A four-head wafer polisher needs the round plate that carries its 808 mm polishing pad, flat within 0.02 mm, on a water-cooled tray of 430 stainless steel. Measured from the common axis, the 810 mm tray has water channels 30 mm wide at mean radii of 140, 194, 248, 302 and 356 mm, sealed by 5 mm O-rings of 230 and 755 mm bore; six screw heads, 18 mm wide and 12 mm high, stand at 75 mm radius, and a cap 12 mm thick and 191.6 mm across must finish flush with the pad's seat. Water at 3 bar pushes plate and tray apart, four heads each press with 1.9 kN and drag with 950 N at 254.5 mm radius, and slurry of pH 10 to 11 wets the rim; 40 are made a year.

Water pressure sets the fixing. Between the seals, 0.3 MPa on π/4 × (755² − 240²) mm² gives about 120 kN, so thirty M8 threads take 4 kN each. Six at 102 mm radius and sixteen at 394 mm lie on the dry sides of the seals. Eight at 221 mm stand over the land between two channels and keep the plate from crowning. All are blind, 20 mm deep in 40 mm of metal, so the pad's face stays unbroken.

The plate is 430 stainless like the tray, because two alloys that expand differently would bend each other as they warm. A forged disc is turned, tapped and stress relieved before it is ground and lapped, so that released stress can't spoil the flatness.

The 180 mm bore clears the tray's screw heads by 6 mm. A recess 192 mm wide and 12 mm deep gives the cap its ledge. A 1 mm chamfer on the 810 mm rim leaves exactly the pad's 808 mm flat.

The part in OpenSCAD (millimetres):

```openscad
// Platen.

$fn = 96;

CHANNEL_R = [140, 194, 248, 302, 356];
PLATEN_D = 810;
PLATEN_T = 40;
PLATEN_SCREW_RINGS = [[102, 6], [394, 16]];
LAND_SCREW_R = (CHANNEL_R[1] + CHANNEL_R[2]) / 2;  // between two channels: they keep the water from crowning the platen
LAND_SCREWS = 8;
CAP_D = 192;
CAP_T = 12;
eps = 0.01;

function polar(radius, angle) = [radius * cos(angle), radius * sin(angle)];

function bolt_circle(radius, count, start = 0) =
    [for (k = [0 : count - 1]) polar(radius, start + 360 * k / count)];

// Blind holes from the underside, up to the given depth.
module holes(places, diameter, depth) {
    for (place = places)
        translate([place[0], place[1], -eps])
            cylinder(d = diameter, h = depth + eps);
}

// Revolves a section of [radius, height] points about z.
module turned(section) {
    rotate_extrude($fn = 360)
        polygon(section);
}

// Of the platen, outside its two O-rings.
function dry_screws() =
    [for (ring = PLATEN_SCREW_RINGS) each bolt_circle(ring[0], ring[1])];

// Of the platen, between its O-rings; each has a seal under its head.
function land_screws() = bolt_circle(LAND_SCREW_R, LAND_SCREWS, 180 / LAND_SCREWS);

function platen_screws() = concat(dry_screws(), land_screws());

module platen() {
    difference() {
        turned([
            [90, 0], [PLATEN_D / 2, 0], [PLATEN_D / 2, PLATEN_T - 1], [PLATEN_D / 2 - 1, PLATEN_T],
            [CAP_D / 2, PLATEN_T], [CAP_D / 2, PLATEN_T - CAP_T], [90, PLATEN_T - CAP_T]
        ]);
        holes(platen_screws(), 8, 20);
    }
}

platen();
```
